A crawler's camera swivels between the arms of this fork, which itself rolls endlessly about its long axis. The back is the datum: a spindle flange, 56 mm across and 4 thick, sinks into it with four M3 screws at 22 × 8 mm from the axis. The swivel axis crosses 90 mm ahead. There sits a camera ball 94 mm in diameter, flattened to 53 mm along that axis. On each side it turns in a 24 × 5 mm bearing that begins 31 mm from the middle, with a 21 mm lip seal inside it. The fork also houses the swivel gearmotor, 16 × 62 mm, its belt and the wiring, all dry under water. An M3 stop screw, sealed under its head, goes through the arm that holds the wires, 17 mm behind the swivel axis, and limits the swivel to 90° each way. The fork must pass a 108 mm ring. A blockage may load the camera with 225 N from any side. We build 120 a year.

The two bearing seats must line up across a 55 mm gap, so the fork is milled from one block of 6061-T6 and both seats are bored in place. Two arms bolted to a base would have to be aligned each time.

The block is 100 × 92 × 130 mm. Its edges are cut back by 29 mm, which brings the corners to 52.8 mm from the axis, inside the ring.

The base is 32 mm deep. The motor lies across it, parallel to the swivel axis, in a room 18 mm wide that leaves 4 mm to the camera's gap. From there a shallow pocket runs along each arm to its bearing, one for the belt and one for the wires. Each has a seal groove and four M2.5 threads for a cover.

Between gap and pocket the arms keep 8.5 mm. If one arm takes the whole 225 N along the swivel axis, that is 225 × 58 / (62 × 8.5² / 6) = 17 MPa at its root.

The part in CadQuery (millimetres):

```python
"""Fork."""

import cadquery as cq

SIDES = (-1, 1)  # right, left
PITCH = {2: 0.4, 2.5: 0.45, 3: 0.5, 4: 0.7, 5: 0.8, 6: 1, 8: 1.25}  # ISO 261 coarse
GROOVE = {1: (1.4, 0.75), 1.5: (2.1, 1.15), 2: (2.7, 1.55)}  # O-ring cord: width and depth of its groove
BEARINGS = {"6002": (15, 32, 9), "6802": (15, 24, 5), "6803": (17, 26, 5), "6804": (20, 32, 7), "6900": (10, 22, 6), "6904": (20, 37, 9), "7000": (10, 26, 8)}  # ISO 15
SEATS = {number: outside - 0.02 for number, (_, outside, _) in BEARINGS.items()}  # N7 bores that the bearings (C3 clearance) are pressed into
SEATS["6900"] = BEARINGS["6900"][1] - 0.01  # M6, for a seat in steel; the fork has none
SPINDLE_FLANGE_D, SPINDLE_FLANGE_T, SPINDLE_SCREWS = 56, 4, [(side * 22, end * 8) for side in SIDES for end in SIDES]
HEAD_MOTOR_D = 16
FORK_W, FORK_H, FORK_FACET, FORK_L, FORK_BASE, FORK_GAP = 100, 92, 29, 130, 32, 55
FORK_TIP_W, FORK_TIP_START, FORK_TIP_SLOPE, FORK_NOTCH_W, FORK_NOTCH_Z = 44, 107, 15, 38, 34
FORK_CHEEK, FORK_HOLLOW = 18, (61, FORK_GAP, 10.2)  # the cheeks slope up to the camera at 45 degrees
FORK_SEAT_Z, FORK_POCKET_Z, FORK_POCKET, FORK_POCKET_Y = 40, 36, (35, 98, 9), -58.5
FORK_SEAL = (FORK_POCKET[0] + 4, FORK_POCKET[1] + 4, FORK_POCKET[2] + 2)
FORK_SCREWS = [(side * 23.2, y) for side in SIDES for y in (-14, -101)]
SWIVEL_Y, SWIVEL_MOTOR_AT, SWIVEL_MOTOR_Z = -90, (8.5, -18.9), 33
SWIVEL_PLATE_SCREWS, BELT_TAKE_UP, MOTOR_ROOM_Z = [(-6, end * 4.2) for end in SIDES], 0.7, 26  # the motor slides so far each way
MOTOR_ROOM = (FORK_POCKET[0], 18, 8.9)
TRUNNION_SEAL = (15, 21, 3)
TRUNNION_BEARING_Z = 31
STOP_R = 17


def level(z, y=0):
    """A workplane that faces up."""
    return cq.Workplane("XY", origin=(0, y, z))


def across(y):
    """A workplane across the robot that faces back."""
    return cq.Workplane(cq.Plane(origin=(0, y, 0), xDir=(1, 0, 0), normal=(0, 1, 0)))


def plain_holes(face, points, d, depth):
    return face.pushPoints(points).circle(d / 2).extrude(-depth)


def tap_holes(face, points, size, engaged):
    """Blind threads for screws that go in by engaged."""
    thread = plain_holes(face, points, size, engaged + 1.6 * PITCH[size])
    return thread.union(plain_holes(face, points, size - PITCH[size], engaged + 3.2 * PITCH[size]))


def rounded(width, length, radius):
    return cq.Sketch().rect(width, length).vertices().fillet(radius)


def pocket(face, shape, depth):
    """A pocket of (width, length, corner radius), sunk into the face that the plane lies on."""
    return face.placeSketch(rounded(*shape)).extrude(-depth)


def seal_groove(face, loop, cord=1.5):
    """A face groove along a loop of (width, length, corner radius), or for the O-ring of that bore."""
    width, depth = GROOVE[cord]
    if isinstance(loop, tuple):
        outer = (loop[0] + width, loop[1] + width, loop[2] + width / 2)
        inner = (loop[0] - width, loop[1] - width, loop[2] - width / 2)
        return pocket(face, outer, depth).cut(pocket(face, inner, depth))
    return face.circle((loop + cord + width) / 2).circle((loop + cord - width) / 2).extrude(-depth)


def both_ways(half):
    """An outline from its half at positive x."""
    return [*half, *[(-x, y) for x, y in reversed(half)]]


half_w, half_h, gap = FORK_W / 2, FORK_H / 2, FORK_GAP / 2
arm, seat_end, ridge = half_w - FORK_FACET + half_h - gap, FORK_TIP_SLOPE - FORK_L, -FORK_BASE - FORK_CHEEK

fork = cq.Workplane("XZ").rect(FORK_W, FORK_H).extrude(FORK_L).edges("|Y").chamfer(FORK_FACET)

# the slot for the camera, over both cheeks
slot = (
    cq.Workplane("XY")
    .polyline(both_ways([(half_w, -FORK_L), (half_w, -FORK_BASE), (half_w - FORK_CHEEK, ridge)]))
    .close()
    .extrude(gap, both=True)
)
fork = fork.cut(slot).cut(pocket(across(-FORK_BASE), FORK_HOLLOW, FORK_CHEEK))

# the tips narrow to the sides and slope at top and bottom
run, rise = arm - FORK_TIP_W / 2, FORK_L - FORK_TIP_START
taper = (
    cq.Workplane("XY")
    .polyline([(FORK_TIP_W / 2 - run, -FORK_L - rise), (arm + run, -FORK_L - rise), (arm + run, rise - FORK_TIP_START)])
    .close()
    .extrude(FORK_H, both=True)
)
slope = (
    cq.Workplane("YZ")
    .polyline([(seat_end + 5, half_h + 5), (-FORK_L - 5, half_h + 5), (-FORK_L - 5, half_h - FORK_TIP_SLOPE - 5)])
    .close()
    .extrude(FORK_W, both=True)
)
fork = fork.cut(taper).cut(taper.mirror("YZ")).cut(slope).cut(slope.mirror("XY"))

# the seat, pocket and trunnion bore of an arm
lead = 0.4
seat_d = SEATS["6802"]
recess = (
    level(FORK_SEAT_Z, seat_end + FORK_L / 2)
    .rect(FORK_W, FORK_L)
    .extrude(half_h - FORK_SEAT_Z)
    .union(pocket(level(half_h, seat_end - 10), (FORK_NOTCH_W, 20, 3.2), half_h - FORK_NOTCH_Z))
    .union(pocket(level(half_h, seat_end), (FORK_NOTCH_W, 20, 1), half_h - FORK_SEAT_Z))
    .union(pocket(level(FORK_SEAT_Z, FORK_POCKET_Y), FORK_POCKET, FORK_SEAT_Z - FORK_POCKET_Z))
    .union(seal_groove(level(FORK_SEAT_Z, FORK_POCKET_Y), FORK_SEAL))
    .union(tap_holes(level(FORK_SEAT_Z), FORK_SCREWS, 2.5, 4.5))
    .union(plain_holes(level(FORK_POCKET_Z), [(0, SWIVEL_Y)], seat_d, FORK_POCKET_Z - TRUNNION_BEARING_Z))
    .union(cq.Solid.makeCone(seat_d / 2 + lead, seat_d / 2, lead, cq.Vector(0, SWIVEL_Y, FORK_POCKET_Z), cq.Vector(0, 0, -1)))
    .union(plain_holes(level(FORK_POCKET_Z), [(0, SWIVEL_Y)], TRUNNION_SEAL[1], FORK_POCKET_Z - gap))
)
fork = fork.cut(recess).cut(recess.mirror("XY"))

x, y = SWIVEL_MOTOR_AT
plate_screws = [(u, y + v) for u, v in SWIVEL_PLATE_SCREWS]
fork = (
    fork.cut(pocket(level(MOTOR_ROOM_Z, y), MOTOR_ROOM, FORK_POCKET_Z + MOTOR_ROOM_Z))  # motor and wires
    .cut(pocket(level(FORK_POCKET_Z, y), MOTOR_ROOM, FORK_POCKET_Z - SWIVEL_MOTOR_Z))  # the motor's plate slides in this
    .cut(plain_holes(level(SWIVEL_MOTOR_Z), [(x, y)], HEAD_MOTOR_D + 2 * BELT_TAKE_UP, SWIVEL_MOTOR_Z - MOTOR_ROOM_Z))
    .cut(plain_holes(level(SWIVEL_MOTOR_Z), plate_screws, 2.5, SWIVEL_MOTOR_Z - MOTOR_ROOM_Z))  # M2.5
    .cut(plain_holes(level(-gap), [(0, SWIVEL_Y + STOP_R)], 3, FORK_POCKET_Z - gap))  # M3
    .cut(plain_holes(across(0), [(0, 0)], SPINDLE_FLANGE_D, SPINDLE_FLANGE_T))
    .cut(plain_holes(across(0), [(0, 0)], 9, 12))
    .cut(seal_groove(across(-SPINDLE_FLANGE_T), 20))
    .cut(tap_holes(across(-SPINDLE_FLANGE_T), SPINDLE_SCREWS, 3, 6))
)

result = fork
```
